- The ring that a photographer grips to focus; it also carries the distance scale. Datum: the front face of the sleeve collar that it is fixed to.
- Sleeve: collar 43.4 mm across and 2 mm thick behind the datum; spigot 34.66 mm, 1 mm high; M1.6 holes at 19.7 mm radius, at 30, 150, 210 and 330 degrees. The ring must be adjustable by at least 8 degrees either way.
- Mount: an annular groove, 42.6 to 45.8 mm across, whose floor is 7.7 mm behind the datum at infinity. The mount's front edge is 4.3 mm behind. Both are 2.8 mm further back at near focus.
- Aperture scale in front: 43.3 mm skirt, with a 45.3 mm rim never nearer than 5.1 mm ahead.
- Marks, in degrees from infinity: 50 ft 12, 25 ft 24, 15 ft 40, 10 ft 60, 8 ft 76, 6 ft 103, 5 ft 125, 4 ft 159, 3.5 ft 184. Seen from the front, the sleeve's angles run anticlockwise and the marks clockwise. The mount's index is at 57 degrees on the sleeve at infinity, and so at -127 at near focus.
- 1.5 N m by hand, sometimes wet; diameter up to 53 mm. Yearly need: 1,500.

Black anodised aluminium keeps this large ring light. It is turned, then milled and engraved on an indexer.

The rear band is 45.5 mm outside and 43.7 mm inside, so it enters the mount's groove with 0.15 mm outside it and stops 0.2 mm short of the floor at infinity. Its ticks are 3 mm long because the mount covers most of them at infinity; 0.7 mm still shows. Ten bare ticks would give no distance to read, so an infinity sign and the nine distances are engraved ahead of them. The band has 3.4 mm free there, up to the grip: the figures are 2 mm high, start 0.3 mm ahead of the ticks and end 1.1 mm short of the grip. Even at infinity the mount's edge stays 1 mm behind them. They stand upright for a photographer behind the camera, and are up to 0.2 mm deep in the 0.9 mm wall. Ticks and figures are filled with white paint after anodising, to show on the black.

The 48 mm grip is 5.2 mm long and ends 5 mm ahead of the datum, just short of the rim in front. Eight fields of eleven vee grooves alternate with eight hollows. The hollows are 1.12 mm deep: they leave about 1 mm of wall and stop just outside the band, so they don't cut into it.

A 1 mm inner web centres on the spigot. Its four slots give 10 degrees either way, 2 more than asked, to bring the infinity tick to the index. The screws grip by friction: 1.5 N m at 19.7 mm radius is 76 N between four.

The model, in FreeCAD:

```python
"""Focus ring. z = 0 is the rear end of the scale band, 7.5 mm behind the datum; z points forward, to the subject."""

from math import cos, radians, sin, tan
import FreeCAD as App
import Part
from FreeCAD import Vector

RANGEFINDER_FOCAL = 51.6
EDGE = 0.2
SCREW_FREE = 1.7
OUTER_LEAD = 5.4
FOCUS_THROW = 184  # infinity to 3.5 ft
INDEX_AT = -127
FEET = (50, 25, 15, 10, 8, 6, 5, 4, 3.5)
BAND_TICK_DEEP = 0.17
BAND_TICK_ANGLE = 90
KEY_TRIM = 8
CAM_D = 34.7
FOCUS_SCREW_R = 19.7
FOCUS_SCREWS = (30, 150, 210, 330)
BAND_D, BAND_L, BAND_TICK = 45.5, 7.3, (0.9, 3.9)
GRIP_D, GRIP_L, GRIP_CHAMFER = 48, 5.2, 0.55
FIELDS, FIELD_AT, RIBS, RIB_STEP, RIB_DEEP, RIB_ANGLE = 8, 6, 11, 2.15, 0.37, 90
HOLLOW_R, HOLLOW_DEEP = 14, 1.12
FOCUS_BORE, FOCUS_WEB_Z, FOCUS_WEB_T, SCALE_TRIM = 43.7, 7.5, 1, KEY_TRIM + 2
FIGURE_Z, FIGURE_DEEP, STROKE_W = BAND_TICK[1] + 0.3, 0.2, 0.25  # the figures are eight strokes high

# Centre lines of the figures, in stroke widths; "i" is the infinity sign
FIGURES = {
    "0": [[(2, 0), (1, 0), (0, 1), (0, 6), (1, 7), (2, 7)], [(2, 7), (3, 7), (4, 6), (4, 1), (3, 0), (2, 0)]],
    "1": [[(0, 5), (2, 7)], [(2, -0.5), (2, 7.5)]],
    "2": [[(0, 6), (1, 7), (3, 7), (4, 6), (4, 5), (0, 1), (0, 0), (4, 0)]],
    "3": [[(0, 6), (1, 7), (3, 7), (4, 6), (4, 5), (3, 4), (4, 3), (4, 1), (3, 0), (1, 0), (0, 1)]],
    "4": [[(0, 7.5), (0, 2), (4, 2)], [(3, 4.5), (3, -0.5)]],
    "5": [[(4, 7), (0, 7), (0, 4), (3, 4), (4, 3), (4, 1), (3, 0), (1, 0), (0, 1)]],
    "6": [[(4, 6), (3, 7), (1, 7), (0, 6), (0, 1), (1, 0), (2, 0)], [(2, 0), (3, 0), (4, 1), (4, 3), (3, 4), (0, 4)]],
    "8": [[(2, 0), (1, 0), (0, 1), (0, 3), (1, 4), (0, 5), (0, 6), (1, 7), (2, 7)],
          [(2, 7), (3, 7), (4, 6), (4, 5), (3, 4), (4, 3), (4, 1), (3, 0), (2, 0)], [(1, 4), (3, 4)]],
    ".": [[(0, -0.5), (0, 0.5)]],
    "i": [[(0, 3.5), (0, 3), (1, 2), (2, 2), (5, 5), (6, 5), (7, 4), (7, 3.5)],
          [(0, 3.5), (0, 4), (1, 5), (2, 5), (5, 2), (6, 2), (7, 3), (7, 3.5)]],
}


def polygon_face(points):
    return Part.Face(Part.makePolygon([*points, points[0]]))


def focus_turn(feet):
    """Degrees from infinity to this distance."""
    return RANGEFINDER_FOCAL**2 / (304.8 * feet - 2 * RANGEFINDER_FOCAL) / OUTER_LEAD * 360


BAND_TICKS = [INDEX_AT + FOCUS_THROW - turn for turn in (0, *map(focus_turn, FEET))]
RIB_OFFSETS = [RIB_STEP * (rib - RIBS // 2) for rib in range(RIBS)]


def section(*corners):
    """Half section of a turned piece, in the XZ plane. A corner is (diameter, z) or (diameter, z, chamfer);
    the outside runs from rear to front, then the bore runs back."""
    points, line = [complex(corner[0] / 2, corner[1]) for corner in corners], []
    for k, (point, corner) in enumerate(zip(points, corners)):
        ways = [points[k - 1] - point, points[(k + 1) % len(points)] - point]
        line += [point + way / abs(way) * corner[2] for way in ways] if corner[2:] else [point]
    return polygon_face([Vector(point.real, 0, point.imag) for point in line])


def vee(start, end, deep, angle):
    """An engraved groove under the upright line from start to end, both (radius, z)."""
    high = deep + 0.02
    half = high * tan(radians(angle / 2))
    radius, z = start
    profile = polygon_face([
        Vector(radius - deep, 0, z),
        Vector(radius + high - deep, half, z),
        Vector(radius + high - deep, -half, z),
    ])
    return profile.extrude(Vector(0, 0, end[1] - z))


def around(tool, angles):
    """Copies of the tool, turned about the ring's axis."""
    return [tool.rotated(Vector(0, 0, 0), Vector(0, 0, 1), angle) for angle in angles]


def polar(radius, angle, along=0):
    """Point at this radius and angle, then moved along the tangent."""
    a = radians(angle)
    return Vector(radius * cos(a) - along * sin(a), radius * sin(a) + along * cos(a), 0)


def slot_arc(radius, start, end, width, deep):
    """A curved slot with round ends, centred on an arc about the origin."""
    inner, outer, middle = radius - width / 2, radius + width / 2, (start + end) / 2
    arcs = [
        Part.Arc(polar(outer, start), polar(outer, middle), polar(outer, end)),
        Part.Arc(polar(outer, end), polar(radius, end, width / 2), polar(inner, end)),
        Part.Arc(polar(inner, end), polar(inner, middle), polar(inner, start)),
        Part.Arc(polar(inner, start), polar(radius, start, -width / 2), polar(outer, start)),
    ]
    profile = Part.Face(Part.Wire([arc.toShape() for arc in arcs]))
    return profile.extrude(Vector(0, 0, deep)).translated(Vector(0, 0, FOCUS_WEB_Z))


def stroke(points):
    """Tool for one stroke of a figure at angle 0, from its centre line in stroke widths. The figure's top points forward."""
    ways = [(end - start) / abs(end - start) for start, end in zip(points, points[1:])]
    sides = [0.5j * (way + onward) / (1 + (way * onward.conjugate()).real) for way, onward in zip(ways[:1] + ways, ways + ways[-1:])]
    outline = [point + side for point, side in zip(points, sides)] + [point - side for point, side in zip(points, sides)][::-1]
    profile = polygon_face([
        Vector(BAND_D / 2 - FIGURE_DEEP, STROKE_W * corner.real, FIGURE_Z + STROKE_W * corner.imag) for corner in outline
    ])
    return profile.extrude(Vector(2 * FIGURE_DEEP, 0, 0))


def strokes(text):
    """Tools for all the strokes of a text, centred on angle 0."""
    lines, across = [], 0
    for mark in text:
        lines += [[complex(x + across, y + 0.5) for x, y in line] for line in FIGURES[mark]]
        across += max(x for line in FIGURES[mark] for x, y in line) + 2
    return [stroke([point - (across / 2 - 1) for point in line]) for line in lines]


FOCUS_RING = section((BAND_D, 0, EDGE), (BAND_D, BAND_L), (GRIP_D, BAND_L, GRIP_CHAMFER), (GRIP_D, BAND_L + GRIP_L, GRIP_CHAMFER),
                     (FOCUS_BORE, BAND_L + GRIP_L, EDGE), (FOCUS_BORE, FOCUS_WEB_Z + FOCUS_WEB_T), (CAM_D, FOCUS_WEB_Z + FOCUS_WEB_T),
                     (CAM_D, FOCUS_WEB_Z, EDGE), (FOCUS_BORE, FOCUS_WEB_Z), (FOCUS_BORE, 0))
RIB_LINE = ((GRIP_D / 2, BAND_L), (GRIP_D / 2, BAND_L + GRIP_L))
BAND_TICK_LINE = [(BAND_D / 2, z) for z in BAND_TICK]

hollow_angles = [FIELD_AT + 360 / FIELDS * (field + 0.5) for field in range(FIELDS)]

# The seam of the turned faces lies in a hollow, clear of the ribs and figures.
ring = FOCUS_RING.revolve(Vector(0, 0, 0), Vector(0, 0, 1), 360)
ring = ring.rotated(Vector(0, 0, 0), Vector(0, 0, 1), hollow_angles[2])

rib_angles = [FIELD_AT + 360 / FIELDS * field + offset for field in range(FIELDS) for offset in RIB_OFFSETS]
ring = ring.cut(around(vee(*RIB_LINE, RIB_DEEP, RIB_ANGLE), rib_angles))

hollow = Part.makeCylinder(HOLLOW_R, BAND_L + GRIP_L, Vector(GRIP_D / 2 - HOLLOW_DEEP + HOLLOW_R, 0, 0))
ring = ring.cut(around(hollow, hollow_angles))

ring = ring.cut(around(vee(*BAND_TICK_LINE, BAND_TICK_DEEP, BAND_TICK_ANGLE), BAND_TICKS))

# Each tick's distance in feet stands ahead of it. Ticks and figures are filled with white paint after anodising.
texts = ("i", *map(str, FEET))
figures = [tool.rotated(Vector(0, 0, 0), Vector(0, 0, 1), tick) for tick, text in zip(BAND_TICKS, texts) for tool in strokes(text)]
ring = ring.cut(figures)

# Slots let infinity be set to the index.
slot = slot_arc(FOCUS_SCREW_R, -SCALE_TRIM, SCALE_TRIM, SCREW_FREE, FOCUS_WEB_T)
ring = ring.cut(around(slot, FOCUS_SCREWS))

result = ring.removeSplitter()
Part.show(result)
```
